Two horizontal bars make up the fork carriage of a stacker. Their ends need closing on each side, so that a fork cannot slide off. Datum: load axle for x (rearward), middle plane for y, floor for z with the carriage down, in mm.

- Bars end at y = ±380. Both run from x = −75 to −35; the lower is at z = 106 to 206, the upper at z = 413 to 513. Only a lip, the front 16 mm of the upper bar, reaches 513; behind it the bar's top lies at z = 500.
- Fork hooks stand on the upper bar up to z = 537.
- A nudged pallet can press a fork sideways with 1.5 kN.
- The carriage comes down between chassis legs 810 apart and runs in front of the outer mast rails, which begin at x = 37. The legs end at z = 215; on them, from x = 28 rearward, stand the mast's cheeks, also 810 apart.
- A load backrest may be screwed on later: M8 at (x −10, z 500) and (x −55, z 387), with screw heads 4.4 high.
- Make 400 a year.

This part is a stop, a link between the bars and a mounting face, and one flat plate does all three. It is 15 mm S355, laser-cut, tapped and welded to the bar ends.

It reaches z = 532, 19 mm above the upper bar, so a sliding hook meets it. Behind the bar's lip the plate may stand free for 32 mm. Over a 40 mm width, 1,500 × 32 / 1,500 mm³ = 32 MPa. At the bottom it runs 10 mm past the lower bar, which leaves room for a weld.

The chassis legs limit the thickness. Plates of 15 mm bring the carriage to 790 mm, 10 mm short of the leg on each side. The backrest's screw heads take nothing from that: even with the carriage down the lower thread is 387 − 215 = 172 mm above the legs, and both threads lie in front of the mast's cheeks.

The plate extends back to x = 15, because one backrest thread lies behind the bars at x = −10. That still clears the outer mast rails by 22 mm. The rear corners are rounded, 40 mm at the top and 15 mm at the bottom.

The part in CadQuery (millimetres):

```python
"""End plate, drawn lying flat: x is the brief's x, y is the brief's z, and the thickness runs along z."""

import cadquery as cq

EDGE_BREAK = 0.25  # on the cut edges of the large plates, rails, bars and forks
BAR_X = -75
END_PLATE_T, END_PLATE_BACK, END_PLATE_Z = 15, 15, (96, 532)
END_PLATE_SCREWS = [(-10, 500), (-55, 387)]  # for a load backrest


def make_end_plate(edge=EDGE_BREAK):
    low, high = END_PLATE_Z
    plate = (
        cq.Workplane("XY", origin=(BAR_X, low, 0))
        .box(END_PLATE_BACK - BAR_X, high - low, END_PLATE_T, centered=False)
        .edges("|Z and <X").fillet(5)
        .edges("|Z and >X and <Y").fillet(15)
        .edges("|Z and >X and >Y").fillet(40)
        .faces("|Z").edges().chamfer(edge)
    )
    screws = cq.Workplane("XY").pushPoints(END_PLATE_SCREWS).circle(8 / 2).extrude(END_PLATE_T)
    return plate.cut(screws)


result = make_end_plate()
```
